The slot in an aluminium gripper body needs a hard lining on both walls, because steel fingers slide along them two million times a year. The slot is 11 mm wide and 34 mm long, with its floor 31 mm and its rim 58.5 mm above the base. Fingers 9.96 mm wide must keep about 0.04 mm of play in all. Four hardened 3.5 mm pins cross the slot: at 5.8 mm either side of the centre, 48.5 mm up, and at 12.5 mm either side, 39.5 mm up. The lining must stay put without screws, and may not stand out of the slot anywhere.

The walls and the fingers leave 0.5 mm for each lining, too thin for a case-hardened plate to stay flat. Hard-rolled 301 strip is hard as delivered, needs no quench and doesn't rust. I laser-cut it from 0.6 mm and grind both faces to 0.5 mm, since rolled thickness alone wouldn't hold the play.

The four pins hold it. Their holes are 3.7 mm, so the plate never decides where a pin sits; the body does. The plate is 32.6 mm long and ends 0.7 mm inside the slot at each side. It runs from 31.1 to 58.2 mm above the base, just off the floor and 0.3 mm below the rim. Corners of 0.8 mm radius keep it from catching as it slides in. The hole pattern is symmetrical, so one piece fits both walls.

CAD program (FreeCAD, mm):

```python
"""Cover strip. The hard, ground wear plate that covers a wall of the slot; the four shafts pin it. Its Y runs up from the base."""

import FreeCAD as App
import Part
from FreeCAD import Vector

GUIDE_X, GUIDE_Z = 5.8, 48.5
PIVOT_X, PIVOT_Z = 12.5, 39.5
COVER_T, COVER_L, COVER_RIM, COVER_R = 0.5, 32.6, 58.2, 0.8
COVER_BOTTOM, COVER_HOLE = 31.1, 3.7
GUIDES = [(side * GUIDE_X, GUIDE_Z) for side in (-1, 1)]
PIVOTS = [(side * PIVOT_X, PIVOT_Z) for side in (-1, 1)]

cover = Part.makeBox(COVER_L, COVER_RIM - COVER_BOTTOM, COVER_T, Vector(-COVER_L / 2, COVER_BOTTOM, 0))
corners = [e for e in cover.Edges if e.BoundBox.ZLength > COVER_T / 2]
cover = cover.makeFillet(COVER_R, corners)

holes = [Part.makeCylinder(COVER_HOLE / 2, COVER_T + 2, Vector(x, y, -1)) for x, y in GUIDES + PIVOTS]
cover = cover.cut(holes)

result = cover
Part.show(result)
```
